The main lead of a truck starter enters the motor through a notch in its aluminium rear cover. Design the piece that closes the notch round the lead.

- The notch is 18 mm wide at its closed end and 19 mm at its open end, and 18 mm long. The end face of the steel yoke shuts the open end.
- Radii from the motor's axis: cover wall 45 mm inside and 49 to 51 mm outside; yoke 51 mm outside.
- The lead is a copper braid of 8.2 mm diameter, live at 24 V. It crosses the middle of the notch, and outside leans 15 degrees from the radius, toward the yoke.
- The piece goes in before the cover closes over it, and must then stay put when the lead shakes.
- Road splash, oil mist, -40 to 120 °C.
- 50,000 a year.

The piece must seal three things at once: cover, yoke and braid. Rubber does that by being squeezed, and NBR stands the oil. On the braid it seals only the outside: a little water can still creep in between the strands, and must leave by the cover's drain. It also keeps the live braid off the metal.

The neck in the notch is 21 mm wide and 20 mm long, so it is squeezed 2 to 3 mm across and 2 mm between cover and yoke. A lip inside, curved to the wall, and a 2 mm plate of 30 x 26 mm outside stop it from moving in or out.

A boot of 16 mm diameter stands 11 mm above the plate and leans 15 degrees with the lead, so the braid isn't bent at the seal. Its bore is 7.2 mm, 1 mm less than the braid. Two beads run round the outside of the boot.

It is moulded in two halves that part in its middle plane, with a core pin along the leaning bore.

The part in CadQuery (millimetres):

```python
"""Grommet."""

import cadquery as cq

YOKE_R = 51
COVER_ROOM_R = 44.7
NOTCH_W = 18
GROMMET_TOP, BOOT_D, BOOT_L, BOOT_LEAN, BOOT_BORE = 54, 16, 11, 15, 7.2
UP = (True, True, False)

# lip behind the wall
lip = (
    cq.Workplane("XY", origin=(1.5, 0, COVER_ROOM_R - 2.5))
    .box(NOTCH_W + 5, NOTCH_W + 6, 5, centered=UP)
    .intersect(cq.Workplane("YZ").circle(COVER_ROOM_R + 0.7).extrude(20, both=True))
)
# squeezed into the notch
neck = cq.Workplane("XY", origin=(0, 0, COVER_ROOM_R - 2.5)).box(
    NOTCH_W + 2, NOTCH_W + 3, 10, centered=UP
)
shoulder = cq.Workplane("XY", origin=(-0.25, 0, YOKE_R)).box(
    NOTCH_W + 4.5, NOTCH_W + 6, 2, centered=UP
)
flange = (
    cq.Workplane("XY", origin=(1.5, 0, GROMMET_TOP - 2))
    .box(30, 26, 2, centered=UP)
    .edges("|Z")
    .fillet(3)
)

# the boot is drawn upright, then leaned over
beads = (
    cq.Workplane("XZ")
    .pushPoints([(BOOT_D / 2 - 0.2, BOOT_L - 1.3), (BOOT_D / 2 - 0.2, BOOT_L - 4)])
    .circle(1.1)
    .revolve(360, (0, 0, 0), (0, 1, 0))
)
boot = (
    cq.Workplane("XY", origin=(0, 0, -2.5))
    .circle(BOOT_D / 2)
    .extrude(BOOT_L + 2.5)
    .union(beads)
    .rotate((0, 0, 0), (0, 1, 0), -BOOT_LEAN)
    .translate((0, 0, GROMMET_TOP))
)
bore = (
    cq.Workplane("XY")
    .circle(BOOT_BORE / 2)
    .extrude(20, both=True)
    .rotate((0, 0, 0), (0, 1, 0), -BOOT_LEAN)
    .translate((0, 0, GROMMET_TOP))
)

result = lip.union(neck).union(shoulder).union(flange).union(boot).cut(bore)
```
